The back of our countertop rice machine needs its outer cover. It hides the electrics, lets their heat out, and comes off for service.

Datum: x from the middle, y from the nose, z from the counter.
- Side covers end at y 368. There they are 358 mm wide and run from z 8.6 to 424. Their top begins at x ±149 and falls outward by 5°. Their upper and lower outer edges are rounded by 2 mm.
- The chassis ends at y 426. M4 nuts sit under a ledge (top z 420.4) at x ±20, y 412, and above foot plates (underside z 12) at x ±158, y 414.
- Mains inlet: flange 50 x 51.5 mm, centred at x -88, z 105.
- Rubber feet: 20 mm across, at x ±142, y 397.
- The rice hopper dips in from above, within x ±145 and forward of y 393.
- Stay forward of y 450.

Up to 120 W turns to heat inside. The controller stands at z 197 to 327, its power supply at z 77 to 175. Damp kitchen, frequent wiping. 1,200 a year.

This is a shallow shell, 416 mm high and 63 mm deep, that must match its neighbours' curves. At 1,200 a year, moulding it in ABS with a 3 mm wall is the natural choice.

The mould opens rearward, so top and bottom lean by 0.6° and the sides curve inward. The notches for hopper and feet are open at the front rim, so the core forms them without slides.

The outer edges of top and bottom are rounded by 2 mm, along the sides and the back, as the side covers' edges are. Left sharp, the upper corners would stand about 0.7 mm proud of the side covers' rounded ones at the seam, where a cloth catches.

Air enters and leaves through two rows of 17 upright slots, 20 x 4 mm, at z 184 and 378. They lie below and above the controller, so its heat draws air through. The supply stands below both rows, so its temperature is to be tested. The inlet's opening, 54 x 56 mm, leaves about 2 mm round the flange.

Two screws go in from above and two from below, where the shell lies against ledge and foot plates. Their 4.5 mm holes run across the mould's opening direction, so they are drilled afterwards.

The part in build123d (millimetres):

```python
"""Rear cover."""

from math import radians, tan
from build123d import *

RIGHT, LEFT = 1, -1
HANDS = (LEFT, RIGHT)


def rise(angle):
    return tan(radians(angle))


HALF_WIDTH = 179
DEPTH = 432
BODY_BOTTOM, BODY_TOP, SEAM = 8.6, 424, 368
FACE_DRAFT, DRAFT = 5, 0.6
SKIN, EDGE_R = 3, 2
FOOT_X = 142
FOOT_Y = (77, 237, 397)
UNDER_X, UNDER_Y = 158, (103, 343, 414)
CATCH_X = 20
CATCH_Y = 412
INLET = (-88, 105)
VENTS = [(x, z) for x in range(-96, 97, 12) for z in (184, 378)]
CLEAR4 = 4.5
CUT = Mode.SUBTRACT


def outline(points, radius=0):
    """A polygon; a third number on a point rounds that corner, and radius rounds the others."""
    with BuildSketch() as sketch:
        with BuildLine():
            Polyline([p[:2] for p in points], close=True)
        make_face()
        for p in points:
            if r := p[2] if len(p) > 2 else radius:
                fillet(sketch.vertices().sort_by_distance((*p[:2], 0))[0], r)
    return sketch.sketch


def rectangle(x0, x1, y0, y1, radius=0):
    return outline([(x0, y0), (x1, y0), (x1, y1), (x0, y1)], radius)


def circles(points, d):
    with BuildSketch() as sketch:
        with Locations(*points):
            Circle(d / 2)
    return sketch.sketch


def slots(points, length, width, angle=0):
    with BuildSketch() as sketch:
        with Locations(*points):
            SlotOverall(length, width, rotation=angle)
    return sketch.sketch


def pad(sketch, z0, z1, plane=Plane.XY, mode=Mode.ADD):
    """Extrudes a sketch between two heights over a plane."""
    return extrude(plane.offset(z0) * sketch, amount=z1 - z0, dir=plane.z_dir, mode=mode)


def blend(rows, plane=Plane.XY, mode=Mode.ADD, ruled=True):
    """Lofts through (height, sketch) rows over a plane."""
    return loft([(plane.offset(z) * sketch).face() for z, sketch in rows], ruled=ruled, mode=mode)


REAR_PLANE = Plane((0, 0, 0), (-1, 0, 0), (0, 1, 0))  # (-x, z, y)
REAR_FRONT, REAR_BOTTOM = SEAM + 0.6, BODY_BOTTOM - 0.15


def rear_body(wall):
    def section(y):
        lean = (y - REAR_FRONT) * rise(DRAFT) + wall
        top, edge = BODY_TOP - lean, BODY_TOP - lean - (190 - 148) * rise(FACE_DRAFT)
        return outline([(-190, REAR_BOTTOM + lean), (190, REAR_BOTTOM + lean), (190, edge), (148, top, 40), (-148, top, 40), (-190, edge)])  # soft creases, so that the edge's round runs on across them

    with BuildSketch() as plan:
        with BuildLine():
            front, rear = (HALF_WIDTH - wall + 0.2, REAR_FRONT - 5), (169 - wall, DEPTH - wall)
            RadiusArc(front, rear, -300)
            Line(rear, (-rear[0], rear[1]))
            RadiusArc((-rear[0], rear[1]), (-front[0], front[1]), -300)
            Line((-front[0], front[1]), front)
        make_face()
        fillet(plan.vertices().group_by(Axis.Y)[-1], 5 - wall)
    with BuildPart() as body:
        pad(plan.sketch, 0, 440)
        blend([(y, section(y)) for y in (REAR_FRONT - bool(wall), DEPTH + 2)], REAR_PLANE, Mode.INTERSECT)
        if not wall:  # the outer edges of top and bottom, rounded like the side covers'
            around = [f for f in body.faces() if abs(f.normal_at().Z) < 0.2 and f.center().Y > REAR_FRONT + 1]
            fillet([e for f in around for e in f.edges() if abs((e @ 0).Z - (e @ 1).Z) < 5], EDGE_R)
    return body.part


def rear_notches():
    """(sketch, from z, to z): room for the hopper above and for the feet below."""
    top = outline([(-149, 360), (149, 360), (148, 396, 3), (-148, 396, 3)])
    feet = [outline([(x - 11.3, 360), (x + 11.3, 360), (x + 10.5, FOOT_Y[2] + 10.5, 10), (x - 10.5, FOOT_Y[2] + 10.5, 10)]) for x in (-FOOT_X, FOOT_X)]
    return [(top, 415, 430), *((foot, 0, 20) for foot in feet)]


REAR_COVER_HOLES = [(hand * x, y, z) for hand in HANDS for x, y, z in ((CATCH_X, CATCH_Y, BODY_TOP), (UNDER_X, UNDER_Y[2], REAR_BOTTOM))]


def rear_shell():
    with BuildPart() as cover:
        add(rear_body(0))
        add(rear_body(SKIN), mode=CUT)
        for notch, z0, z1 in rear_notches():
            pad(notch, z0, z1, mode=CUT)
        pad(rectangle(-INLET[0] - 27, -INLET[0] + 27, INLET[1] - 28, INLET[1] + 28, 4), DEPTH - 5, DEPTH + 1, REAR_PLANE, CUT)
        pad(slots(VENTS, 20, 4, 90), DEPTH - 5, DEPTH + 1, REAR_PLANE, CUT)
    return cover.part


with BuildPart() as cover:
    add(rear_shell())
    for x, y, z in REAR_COVER_HOLES:
        pad(circles([(x, y)], CLEAR4), z - 6, z + 6, mode=CUT)

result = cover.part
```
